Behind the lifting lid of a drinks machine, a fixed cover closes the cabinet and carries the lid's hinges. Datum: the hinge axis at the centre plane, y back, z up.

- Cabinet: side walls' outer faces at x ±80, tops at z −15; rear face at y 56.
- The frame's top flange lies at z −17, with fixing holes at x ±65, y 12 and 46, and a 19 mm hole for the filler at x −5, y 15.
- Two torque hinges, 40 × 40 mm with 11 mm barrels, centred at x ±34. Their M4 screws sit at y 12.5, 25 mm apart. Each hinge resists with 0.8 N·m.
- The lid must stop against this cover at 100° open.
- Descaler is poured in at x −5, y 15, into a tank neck of 18 mm bore whose top is at z −22.5. A bought 12 mm hole plug closes the opening.
- Three 1.2 mm wires pass forward at x 8.
- Spills over its sides and back must run off outside the cabinet. Yearly need: 4,000.

Spills decide the outline. The cover is a shell with a 2.3 mm wall, 166 mm wide, whose skirt hangs to z −27. That is 12 mm below the tops of the side walls, and outside them. ABS moulded in one piece gives shell, seats and spout together.

The hinges lie in pockets 5.5 mm below the axis, which puts the pin on it. Under each screw a boss with a 5 mm hole takes a melted-in M4 insert, since bare ABS would wear under a hinge that is worked daily. The front edge is bevelled at 50°; with the same bevel on the lid, the two meet at 100°.

Four hollow bosses reach down to the frame flange, with wells that sink the screw heads. The filler hole continues as a spout, 15.8 mm across at its end, which reaches 5 mm into the tank's neck, so descaler poured into the hole cannot run into the cabinet. What misses the hole can: the left hinge's pocket begins 2 mm beside it and is open below, above the frame flange. Descaler must therefore be poured through a funnel, with the machine unplugged. A notch at x 8 passes the wires.

The model, in CadQuery:

```python
"""Top cover, built about the hinge axis. REAR, FRAME_TOP, HINGE_Y, HINGE_Z and the places of screws and filler count from the machine's front and underside."""

import math
import cadquery as cq

TORQUE_HINGE_L = 40  # length along the pin
TORQUE_HINGE_K = 11  # barrel diameter
TORQUE_HINGE_PX = 25  # screw pitch across the pin
TORQUE_HINGE_PY = 25  # screw pitch along the pin
HOLE_PLUG_HOLE = 12
CORNER_R, ROOT_R = 1.2, 0.8  # inside corners: between walls of 2 to 2.5, and at thinner walls, ribs and bosses
HALF = 80  # half the cabinet's width
REAR = 373  # outside of the rear panel
FRAME_TOP = 487  # the bulkhead's top flange, which lies on the rear panel's
CLEAR = 4
HINGE_Y, HINGE_Z = 317, 504
LID_RANGE = 100
LID_HALF = 83
LID_WALL = 2.3
LID_RIM, LID_BAND, LID_CREST, BAND_HALF = -27, 4.8, 6, 59.5
CEILING = LID_BAND - LID_WALL
HINGE_X, HINGE_SEAT, SEAT_R = 34, -TORQUE_HINGE_K / 2, 0.7
HINGE_HOLES = [s * HINGE_X + k * TORQUE_HINGE_PY / 2 for s in (-1, 1) for k in (-1, 1)]
LEAD_X = 8
COVER_SCREWS = [(x, y) for y in (HINGE_Y + 12, REAR - 10) for x in (-65, 65)]
FILLER_X, FILLER_Y, FILLER_TOP, FILLER_BORE = -5, 332, FRAME_TOP - 5.5, 18  # the neck for descaler


def tan(angle):
    return math.tan(math.radians(angle))


def block(x0, x1, y0, y1, z0, z1, r=0, draft=0):
    """A rectangle at z0, extruded up or down to z1, where the draft has made it smaller."""
    outline = cq.Sketch().rect(x1 - x0, y1 - y0)
    if r:
        outline = outline.vertices().fillet(r)
    plane = cq.Plane(((x0 + x1) / 2, (y0 + y1) / 2, z0), (1, 0, 0), (0, 0, 1 if z1 > z0 else -1))
    return cq.Workplane(plane).placeSketch(outline).extrude(abs(z1 - z0), taper=draft)


def turned(profile, x, y):
    """A profile of (radius, height), revolved about the vertical through x, y."""
    return cq.Workplane("XZ", origin=(x, y, 0)).polyline(profile).close().revolve(360, (0, 0), (0, 1))


def peg(at, d, length, draft):
    """A boss or hole that is d across where it starts, and narrows downwards."""
    return cq.Solid.makeCone(d / 2, d / 2 - length * tan(draft), length, cq.Vector(*at), cq.Vector(0, 0, -1))


def blend(room, r):
    """Rounds the sharp outside edges above the rim of a room that is to be cut out of a piece."""
    solid = room.solids().val()
    corners = []
    for edge in solid.Edges():
        at = edge.positionAt(0.5)
        if at.z <= LID_RIM + 1:
            continue
        normals = [side.normalAt(at) for side in edge.ancestors(solid, "Face").Faces()]
        a, b = normals[0], normals[-1]
        if a.cross(b).Length > 0.3 and not solid.isInside(at + (a - b) * 0.01):
            corners.append(edge)
    return room.newObject(corners).fillet(r)


def roof(length, inner=False):
    """The section that lid and top cover share: a sunk band between two sloping shoulders."""
    half, fall = LID_HALF, 0.48
    if inner:
        half -= LID_WALL
        crest, bow, shoulder, low = (66, CEILING), (71.5, 1.5), (76.6, -0.3), -6.5
        band = []
    else:
        crest, bow, shoulder, low = (BAND_HALF, LID_CREST), (69, 4.6), (78, 1.7), -6
        band = [(-BAND_HALF + 0.8, LID_BAND), (BAND_HALF - 0.8, LID_BAND)]
    side = (half - 0.35, low)
    # middle of the arc that leaves the shoulder with the slope given by fall
    dx, dz = side[0] - shoulder[0], side[1] - shoulder[1]
    bulge = math.tan((math.atan2(-fall, 1) - math.atan2(dz, dx)) / 2) / 2
    bend = ((shoulder[0] + side[0]) / 2 - dz * bulge, (shoulder[1] + side[1]) / 2 + dx * bulge)

    def left(point):
        return -point[0], point[1]

    section = (
        cq.Workplane("XZ", origin=(0, length, 0))
        .moveTo(*crest)
        .threePointArc(bow, shoulder)
        .threePointArc(bend, side)
        .lineTo(half, LID_RIM)
        .lineTo(-half, LID_RIM)
        .lineTo(*left(side))
        .threePointArc(left(bend), left(shoulder))
        .threePointArc(left(bow), left(crest))
    )
    for point in band:
        section = section.lineTo(*point)
    return section.close().extrude(length)


def hinge_end(wall, far):
    """Trims a roof to its face at the hinge, whose bevel meets the other one when the lid is wide open."""
    bevel = tan(LID_RANGE / 2)
    back = wall * math.hypot(1, bevel)
    knee = (0.7 + wall - back) / bevel
    relief = [] if wall else [(3.7, 2.6), (3.5 * bevel, 3.5)]  # only the outer edges meet, which spares the hinges
    side = [(0.25 + wall, LID_RIM), (0.7 + wall, knee - (0 if wall else 0.6)), *relief, (back + 8 * bevel, 8), (far, 8), (far + 0.55, LID_RIM)]
    return cq.Workplane("YZ", origin=(-90, 0, 0)).polyline(side).close().extrude(180)


def hinge_pads(room):
    """What stays solid under the hinges."""
    for x in (-HINGE_X, HINGE_X):
        room = room.cut(block(x - TORQUE_HINGE_L / 2 - 2.8, x + TORQUE_HINGE_L / 2 + 2.8, 0, 23.5, 8, HINGE_SEAT - 2.5, 1.5, 1))
    for x in HINGE_HOLES:
        room = room.cut(peg((x, TORQUE_HINGE_PX / 2, HINGE_SEAT), 9.6, 9.5, 1))
    return room


def hinge_seats(cover):
    for x in (-HINGE_X, HINGE_X):
        pocket = block(x - TORQUE_HINGE_L / 2 - 1, x + TORQUE_HINGE_L / 2 + 1, -3, 21, 8, HINGE_SEAT, draft=1)
        cover = cover.cut(pocket.edges("not >Z").fillet(SEAT_R))
    for x in (-HINGE_X, HINGE_X):
        cover = cover.cut(block(x - TORQUE_HINGE_L / 2 - 0.8, x + TORQUE_HINGE_L / 2 + 0.8, -3, 4.5, 0, LID_RIM, draft=3))
    for x in HINGE_HOLES:
        cover = cover.cut(peg((x, TORQUE_HINGE_PX / 2, HINGE_SEAT), 5.02, 7.8, 0.55))
    return cover


def hinge_gap(cover):
    """The end wall stops above the side panels, and is notched for the wires."""
    cover = cover.cut(block(-HALF - 1.5, HALF + 1.5, -5, 5, LID_RIM - 1, -13, draft=3))
    return cover.cut(block(LEAD_X - 3.4, LEAD_X + 3.4, -4.5, 4.5, -14, -1.5, draft=3))


far, seat = REAR - HINGE_Y + 2.7, FRAME_TOP - HINGE_Z
filler, pipe_end = (FILLER_X, FILLER_Y - HINGE_Y), FILLER_TOP - 5 - HINGE_Z

room = roof(far + 1, inner=True).intersect(hinge_end(LID_WALL, far - LID_WALL))
room = blend(room, CORNER_R)
room = hinge_pads(room)
for x, y in COVER_SCREWS:
    room = room.cut(peg((x, y - HINGE_Y, 3), 12.6, 3 - seat, 1))
room = blend(room, ROOT_R)

cover = roof(far + 1).intersect(hinge_end(0, far)).cut(room)
cover = cover.union(
    turned([(0, pipe_end), (FILLER_BORE / 2 - 1.1, pipe_end), (FILLER_BORE / 2 - 0.5, pipe_end + 1.5), (FILLER_BORE / 2 - 0.2, CEILING), (0, CEILING)], *filler)
)  # leads descaler into the tank's neck
cover = cover.cut(
    turned([(0, pipe_end), (6.85, pipe_end), (6.55, CEILING), (HOLE_PLUG_HOLE / 2, CEILING), (HOLE_PLUG_HOLE / 2, LID_CREST), (0, LID_CREST)], *filler)
)
cover = hinge_seats(cover)
cover = hinge_gap(cover)
for x, y in COVER_SCREWS:
    cover = cover.cut(peg((x, y - HINGE_Y, 7), 8.4, 7 - seat - 2.3, 1))
cover = cover.cut(cq.Workplane("XY", origin=(0, -HINGE_Y, seat)).pushPoints(COVER_SCREWS).circle(CLEAR / 2).extrude(3))

result = cover
```
